Design the small gear that a 150 W servo motor uses to roll a robot's forearm. Distances run from the motor's mounting face, along its shaft.

- Shaft: 8 mm diameter, from 3 to 25 mm. It has a flat 3.5 mm from the axis and, a quarter turn on, a key 2 mm wide that stands 4.8 mm from the axis.
- Mating gear: module 1, 20° pressure angle, 46 teeth, from 13.5 to 23.5 mm, at 36.5 mm centres.
- The motor goes in with this part already on its shaft, through a 30 mm bore.
- Torque: 0.48 N m steady, about 1 N m at peak, reversing, at up to 6,000 rpm.
- It must not creep along the shaft, whose end has no thread.
- Greased chamber; 1,500 a year.

With 46 teeth at 36.5 mm centres, this gear must have 27. Its tip circle is then 29 mm and passes the 30 mm bore with 0.5 mm all round.

The load is small: 1 / 0.0135 = 74 N at the teeth. Speed and constant reversing matter more, so the piece is 42CrMo4 with hardened teeth and a ground bore. The teeth are 11 mm wide and overlap the mating gear by 0.5 mm at each end.

The key carries the torque through a broached keyway. Since the shaft has no thread at its end, an M3 set screw on the flat stops the gear from creeping. It needs a place outside the teeth, so I add a hub 16 mm across and 8 mm long on the motor's side. A 4 mm screw on the flat ends 7.5 mm from the axis, below the hub's surface. The hub is also well under the 24.5 mm root circle, which gives the hob its run-out.

The model, in FreeCAD:

```python
"""Roll pinion. The motor's mounting face is at z = 103, and its shaft points along +z."""

import math
import FreeCAD as App
import Part
from FreeCAD import Vector

X, Z = Vector(1, 0, 0), Vector(0, 0, 1)
LEAD_IN = 0.5

SHAFT_D = 8
KEY_W = 2
KEY_ROOF = 5
HUB_D = 16
START, Z0, Z1 = 108, 116, 127
MODULE = 1
TEETH = 27
BACKLASH = 0.06
ROLL_SET_SCREW_D, ROLL_SET_SCREW_Z = 3, 112


def polar(r, angle):
    return Vector(r * math.cos(math.radians(angle)), r * math.sin(math.radians(angle)), Z0)


def involute(radius):
    base_r = MODULE * TEETH / 2 * math.cos(math.radians(20))
    a = math.acos(min(base_r / radius, 1))
    return math.tan(a) - a


def half_tooth(r):
    """Half the angle, in degrees, that an involute tooth of 20 degrees covers at radius r."""
    pitch_r = MODULE * TEETH / 2
    return math.degrees((math.pi * MODULE / 2 - BACKLASH) / (2 * pitch_r) + involute(pitch_r) - involute(r))


# Blank, with every edge that stands out chamfered
bore_r, hub_r, tip_r = SHAFT_D / 2, HUB_D / 2, MODULE * (TEETH + 2) / 2
corners = [
    (bore_r + LEAD_IN, START),
    (bore_r, START + LEAD_IN),
    (bore_r, Z1 - LEAD_IN),
    (bore_r + LEAD_IN, Z1),
    (tip_r - LEAD_IN, Z1),
    (tip_r, Z1 - LEAD_IN),
    (tip_r, Z0 + LEAD_IN),
    (tip_r - LEAD_IN, Z0),
    (hub_r, Z0),
    (hub_r, START + LEAD_IN),
    (hub_r - LEAD_IN, START),
]
points = [Vector(r, 0, z) for r, z in corners]
section = Part.Face(Part.makePolygon(points + points[:1]))
blank = section.revolve(Vector(0, 0, 0), Z, 360)
# The seam of the revolved faces goes where a tooth gap and the keyway remove it
blank = blank.rotated(Vector(0, 0, 0), Z, 6.5 * 360 / TEETH)

# Gap between two teeth, centred on +x
radii = [MODULE * (TEETH / 2 + h) for h in (-1.25, -0.75, 0.1, 1.05)]
flank = [polar(r, half_tooth(r) - 180 / TEETH) for r in radii]
other = [Vector(p.x, -p.y, p.z) for p in flank]
outer = Vector(radii[3] + 1, 0, Z0)
gap_wire = Part.Wire([
    Part.makeLine(other[1], other[0]),
    Part.makeLine(other[0], flank[0]),
    Part.makeLine(flank[0], flank[1]),
    Part.Arc(flank[1], flank[2], flank[3]).toShape(),
    Part.makeLine(flank[3], outer),
    Part.makeLine(outer, other[3]),
    Part.Arc(other[3], other[2], other[1]).toShape(),
])
gap = Part.Face(gap_wire).extrude(Vector(0, 0, Z1 - Z0))
gaps = [gap.rotated(Vector(0, 0, 0), Z, (k + 0.5) * 360 / TEETH) for k in range(TEETH)]

# Set screw, from the bore out through the hub
set_screw = Part.makeCylinder(ROLL_SET_SCREW_D / 2, hub_r + 1, Vector(0, 0, ROLL_SET_SCREW_Z), X)

hub_keyway = Part.makeBox(KEY_W, KEY_ROOF, Z1 - START, Vector(-KEY_W / 2, 0, START))

wheel = blank.cut(gaps)
pinion = wheel.cut(hub_keyway).cut(set_screw)

result = pinion.removeSplitter()
Part.show(result)
```
